- Carries a toy's solar panel, which turns about a vertical axis and tips about a horizontal one. Datum: where the axes cross.
- Roof socket: 12.6 mm bore, rim 3.6 below, floor 12 below; floor 1.2 thick with a 4.3 hole.
- Loose stop ring on that floor: bore 7.9, outside 12.2, web 2 high. Its 30° key stands 6.6 high, with a 40° gable. The rod must push it round.
- Panel eyes, 2.2 thick: 3.2 bore from 2.9 ahead, 4.2 bore from 11.6 behind. They slide on forward.
- Panel underside: 4 above; must stop at 20° either way.
- Each axis: a rubber ring 4 x 1.5, to be squeezed to 1.2, and a 2 x 10 screw with a 0.5 washer.
- Loads: 10 N down, 44 behind and 18 aside; 0.34 N·m about the vertical.
- 60,000 yearly.

Both friction joints should come out right however hard the screw is driven. So each axis ends in a 4 mm stub on which the washer seats, and a shoulder that leaves the rubber ring its 1.2 mm.

The eyes slide on forward, so both panel stubs point aft. The 10 N load bends them at about 12 MPa, and the 3 mm front one harder once the panel tips against a stop.

In the socket a 7.5 mm post passes through the stop ring, and a 12.3 mm collar guides the rod at the rim. A 30° dog hangs under the collar. At 0.34 N·m it presses on the key at about 16 MPa. Its lower end is a ridge, so it slides off the key's gable.

Two wings, 3 mm thick and reaching almost 12 mm out, meet the panel's underside at 20°. The ABS moulding parts through both axes, with a slide for each screw's pilot.

The part in build123d (millimetres):

```python
"""Support rod. Its origin lies on the tilt axis. Both stubs of its head point to +X, and its two wings stop the frame."""

import math
from build123d import *

WALL = 1.2
RIB_DRAFT = 0.6  # ribs, bosses and bores
RIB_LEAN = math.tan(math.radians(RIB_DRAFT))
SCREW_D = 2
LONG_SCREW = 10
PILOT_D = 1.6
FAR = 120  # beyond every piece
TILT_Z = 51
POST_D = 7.5
COLLAR_D = 12.3
POST_TOP = 47.8
STUB_D = 4
SOCKET_Z = 39
RING_GAP = 1.2
WASHER_T = 0.5
DOG_ARC = 30
DOG_PLAY = 0.3
RIDGE_ANGLE = 40
STOP_R = COLLAR_D / 2 - 0.05
STOP_WEB = 2
STOP_H = 6.6
TILT_STOP, STOP_LAND, WING_T, WING_H = 20, (4, 11), 3, 2
LUG_T = 2.2
LUG_WALL = 1.3
LUG_GAP = 0.4
GUIDE_D = 3
HEAD_R = 3.5
GUIDE_X, STUB_X = -2.9, 11.6  # the lugs' front faces, from the swivel's axis
LUG_TRAVEL = LUG_T + 0.5
HEAD_X = (GUIDE_X + LUG_T + LUG_TRAVEL + 0.5, STUB_X - RING_GAP)
ROD_FOOT = SOCKET_Z - WALL - TILT_Z
FRAME_Z = 4
LENGTHWISE = Rot(0, 90, 0)  # lays Z along the vehicle


def turned(points, axis=Axis.Z, plane=Plane.XZ, rounds=()):
    """A profile turned about an axis; rounds are (corner, radius)."""
    with BuildPart() as solid:
        with BuildSketch(plane) as profile:
            Polygon(*points, align=None)
            for corner, radius in rounds:
                fillet(profile.vertices().sort_by_distance(corner)[0], radius)
        revolve(axis=axis)
    return solid.part


def pilot(x, y, mouth, floor):
    """A hole for a tapping screw, with a lead-in."""
    r, neck = PILOT_D / 2 - 0.05, mouth + math.copysign(0.5, floor - mouth)
    return Pos(x, y) * turned([(0, floor), (r, floor), (r + abs(floor - neck) * RIB_LEAN, neck), (SCREW_D / 2 + 0.05, mouth), (0, mouth)])


def sector(inner, outer, arc, z0, z1, taper=0):
    """A stretch of a ring about Z, with its middle on +X; taper narrows it toward z1."""
    with BuildPart() as solid:
        with BuildSketch(Plane.XY.offset(z0)):
            Circle(outer)
            Circle(inner, mode=Mode.SUBTRACT)
            Polygon((0, 0), *[tuple(Vector(FAR, 0).rotate(Axis.Z, k * arc / 2))[:2] for k in (-1, 0, 1)], align=None, mode=Mode.INTERSECT)
        extrude(amount=z1 - z0, taper=taper)
    return solid.part


def along(points, x0, x1):
    """A cross section (y, z), drawn out from x0 to x1."""
    with BuildPart() as solid:
        with BuildSketch(Plane.YZ.offset(x0)):
            Polygon(*points, align=None)
        extrude(amount=x1 - x0, dir=(1, 0, 0))
    return solid.part


def both_sides(half):
    return [*half, *[(-a, b) for a, b in half[::-1]]]


def rod_pilots():
    """For the swivel's screw, from the foot out through the collar's top, and for the tilt's, blind, in the stub of the head."""
    depth, end = LONG_SCREW - WASHER_T + 0.6, STUB_X + LUG_T
    return [pilot(0, 0, ROD_FOOT, ROD_FOOT + depth), LENGTHWISE * pilot(0, 0, end, end - depth)]


def ridge(apex, foot):
    """A gable along +X, with its ridge at apex."""
    eaves = apex + math.copysign(3 * math.tan(math.radians(RIDGE_ANGLE)), foot - apex)
    return along([(0, apex), (3, eaves), (3, foot), (-3, foot), (-3, eaves)], 0, FAR)


def parted(x0, x1, z0, z1):
    """A block of these sizes in the rod's parting plane, drafted toward both sides."""
    reach = STOP_LAND[1] + 2
    with BuildPart() as block:
        for y in (-reach, 0, reach):
            with BuildSketch(Plane.XZ.offset(y)):
                with Locations(((x0 + x1) / 2, (z0 + z1) / 2)):
                    Rectangle(x1 - x0 - 2 * abs(y) * RIB_LEAN, z1 - z0 - 2 * abs(y) * RIB_LEAN)
        loft(ruled=True)
    return block.part


def upright(r, x0, x1):
    """A round-topped block that stands on the rod's collar, about the tilt axis. Its rear face is square, as a seat."""
    foot = POST_TOP - TILT_Z - 0.1
    with BuildPart() as block:
        with BuildSketch(Plane.YZ.offset(x1)):
            with BuildLine():
                ThreePointArc((r, 0), (0, r), (-r, 0))
                Polyline((-r, 0), (-r, foot), (r, foot), (r, 0))
            make_face()
        extrude(amount=x1 - x0, dir=(-1, 0, 0))
        add(parted(x0, x1 + 1, foot, r + 1), mode=Mode.INTERSECT)
    return block.part


def stub(d, x0, x1, lead):
    return LENGTHWISE * turned([(0, x0), (d / 2, x0), (d / 2, x1 - lead), (d / 2 - lead, x1), (0, x1)])


step, collar, top = SOCKET_Z + RING_GAP - TILT_Z, SOCKET_Z + STOP_H + DOG_PLAY - TILT_Z, POST_TOP - TILT_Z
r, rim, dog = POST_D / 2, COLLAR_D / 2, SOCKET_Z + STOP_WEB + DOG_PLAY - TILT_Z
land, tip = [tuple(Vector(reach, FRAME_Z).rotate(Axis.Z, -TILT_STOP))[:2] for reach in STOP_LAND]  # on the frame's underside at full tilt
wings = along(both_sides([(HEAD_R - 0.5, top - 0.2), (rim, top - 0.1), (tip[0], tip[1] - WING_H), tip, land, (1, HEAD_R - 0.5)]), 0, FAR)
with BuildPart() as rod:
    add(turned([(0, collar), (rim - 0.3, collar), (rim, collar + 0.3), (rim, top), (0, top)]))
    add(parted(-FAR, FAR, collar, top), mode=Mode.INTERSECT)
    add(turned([(0, ROD_FOOT), (STUB_D / 2 - 0.15, ROD_FOOT), (STUB_D / 2, ROD_FOOT + 0.3), (STUB_D / 2, step), (r - 0.3, step), (r, step + 0.3),
                (r, collar + 0.5), (0, collar + 0.5)]))
    add(sector(r - 0.5, STOP_R - 0.1, DOG_ARC, dog, collar + 0.5) & ridge(dog, top))
    add([upright(HEAD_R, *HEAD_X), wings & parted(HEAD_X[0], HEAD_X[0] + WING_T, collar, FRAME_Z), stub(STUB_D, HEAD_X[1], STUB_X + LUG_T, 0.3),
         upright(GUIDE_D / 2 + LUG_WALL, 0.1 - rim, GUIDE_X - LUG_GAP), stub(GUIDE_D, GUIDE_X - LUG_GAP, GUIDE_X + LUG_T, 0.5)])
    add(rod_pilots(), mode=Mode.SUBTRACT)

result = rod.part
```
